A cymbal sits on this upright post, which is fixed for good in a zinc jaw. The jaw offers a boss 14.5 mm across with about 14 mm of depth. From the boss's top as datum, the cymbal's support washer, with an 8.4 mm hole, must rest at 29 mm. Above it come a plastic seat with an 8.2 mm bore and the felts, 33.5 mm in all with the washer, then an M8 cymbal nut that needs 15 mm of thread.

The cymbal weighs up to 3 kg and hangs 47 mm above the datum. It can be tilted until the post lies level, and it is struck hard and often. The post must not turn or pull out when the nut is tightened to 3 N m. Part of it shows. 20,000 a year.

With the post level, 29.4 N at 47 mm gives 1.4 N m where it enters the boss. On the 8 mm root that is 28 MPa, so blows several times the cymbal's weight are still safe in C10C steel.

The root is 12 mm long and is cast into the jaw. A knurl stops it turning, and a groove 2 mm wide, cut down to 6.8 mm, fills with zinc and stops it pulling out. Above the boss the post thickens to 9.5 mm, and that step sits on the zinc.

A flange, 14 mm across and 2 mm thick, ends at 29 mm and carries the support washer. The M8 end stands 48.5 mm above it: 33.5 mm of stack and 15 mm of nut. Only the last 25 mm is threaded, which leaves the shank smooth lower down.

Cold heading forms the steps from wire without much turning, and the thread is rolled. The chrome is thin, to keep the thread's fit.

The part in OpenSCAD (millimetres):

```openscad
// Post. Knurled and grooved root, flange, and the usual M8 thread for a cymbal nut.
//
// z = 0 is the root's lower end, so the boss's top lies at z = 12. Knurl and thread are drawn plain.
// POST_BOSS_Z and POST_SHOULDER are heights in the jaw; only their difference, 29 mm, counts here.

$fn = 96;
eps = 0.01;

M8 = 8;
NUT_ENGAGED = 15;
POST_D = 9.5;
POST_BOSS_Z = 22;
POST_SHOULDER = 51;
// cast into the rear jaw
POST_ROOT = 12;
ROOT_GROOVE_D = 6.8;
ROOT_GROOVE_W = 2;
// under the support washer
FLANGE_D = 14;
FLANGE_T = 2;
SUPPORT_T = 1.5;
SEAT_T = 2;
SLEEVE_L = 30;
STACK = SUPPORT_T + SEAT_T + SLEEVE_L;
POST_THICK = POST_SHOULDER - POST_BOSS_Z;
POST_TOP = STACK + NUT_ENGAGED;
POST_STEPS = [
    [M8, POST_ROOT],
    [POST_D, POST_THICK - FLANGE_T],
    [FLANGE_D, FLANGE_T],
    [M8, POST_TOP]
];

// Height of the first n steps together.
function height_of(steps, n) = n == 0 ? 0 : height_of(steps, n - 1) + steps[n - 1][1];

module ring(outer, bore, height) {
    difference() {
        cylinder(d = outer, h = height);
        translate([0, 0, -eps])
            cylinder(d = bore, h = height + 2 * eps);
    }
}

// A headed piece along z: [diameter, length] from z = 0 upward, chamfered at both ends.
module stepped(steps, edge = 0.5) {
    last = len(steps) - 1;
    top = height_of(steps, last + 1);

    rotate_extrude()
        polygon([
            [0, 0],
            [steps[0][0] / 2 - edge, 0],
            for (i = [0 : last], end = [0, 1])
                [
                    steps[i][0] / 2,
                    min(max(height_of(steps, i + end), edge), top - edge)
                ],
            [steps[last][0] / 2 - edge, top],
            [0, top]
        ]);
}

module post() {
    difference() {
        stepped(POST_STEPS);
        translate([0, 0, ROOT_GROOVE_W])
            ring(POST_D, ROOT_GROOVE_D, ROOT_GROOVE_W);
    }
}

post();
```
